The rear wheels of our carrier are hollow and open toward the body. Dirt, string and tape get in there. I need something that closes the opening and turns with the wheel.

Take the tyre's inboard face as datum. The tyre's bore is 228 mm. The metal drum inside it ends 2 mm below the datum, and its rim is 2 mm wide, from 224 to 228 mm diameter. That rim is all there is to fix to.

A bearing housing, 50 mm across and fixed to the chassis, comes through the centre on the wheel's axis. It must never rub. The carrier's side is 8 mm from the datum.

No load except its own weight, grit and a cleaning brush. The wheel turns at 83 rpm. 400 a year.

Nothing loads this piece, so a flat ring of black ABS sheet does the job; it is cheap, doesn't corrode and can be glued to the drum's rim.

I make it 2 mm thick. Lying on the rim, it then ends flush with the tyre's face and keeps the whole 8 mm to the carrier's side free. The outside is 227.6 mm, 0.2 mm all round inside the tyre's bore, which centres it while the glue sets. That gives a glue line nearly 2 mm wide all round.

The hole is 56 mm. It leaves 3 mm round the fixed housing, enough for the ring's placing error and a little warp, and closes nearly 99% of the opening. Fine dust, grit under 3 mm, thin string and the edge of a tape still get in. The bearing's own seal has to deal with the dust and grit; string and tape that have wound themselves up inside must be cut away whenever the wheel is off. A laser cuts both circles in one go.

The model, in build123d:

```python
"""Rear wheel cover."""

import math
from dataclasses import dataclass
from build123d import *

disc_skirt = 3.5
wheel_bolts, bolt_phase = 8, 12
cover_t = 2
cover_hole = 56


@dataclass(frozen=True)
class Wheel:
    y: float
    d: float
    tyre_in: float
    tread: float
    disc_d: float
    cone_d: float
    bolt_circle: float
    teeth: int
    axle_in: float

    @property
    def z(self):
        return self.d / 2

    @property
    def drum_d(self):
        return self.d - 2 * self.tread

    @property
    def spigot_d(self):
        return self.disc_d - 2 * disc_skirt

    @property
    def pulley_r(self):
        return self.teeth * belt_pitch / (2 * math.pi) - belt_cord

    @property
    def bolts(self):
        return circle_of(self.bolt_circle, wheel_bolts, bolt_phase)


rear = Wheel(y=172, d=240, tyre_in=180, tread=6, disc_d=192, cone_d=124, bolt_circle=148, teeth=30, axle_in=103.5)
belt_pitch = 8
belt_cord = 0.686


def circle_of(d, count, start=45):
    turns = [math.radians(start + k * 360 / count) for k in range(count)]
    return [(d / 2 * math.cos(a), d / 2 * math.sin(a)) for a in turns]


CUT = Mode.SUBTRACT


def boss(d, z0, z1, at=((0, 0),), on=Plane.XY, mode=Mode.ADD):
    with Locations(*[on.location * Pos(u, v, (z0 + z1) / 2) for u, v in at]):
        Cylinder(d / 2, abs(z1 - z0), mode=mode)


def bore(d, z0, z1, at=((0, 0),), on=Plane.XY):
    boss(d, z0, z1, at, on, CUT)


od = rear.drum_d - 0.4
hole = cover_hole
t = cover_t

with BuildPart() as washer:
    boss(od, 0, t)
    bore(hole, 0, t)

result = washer.part
```
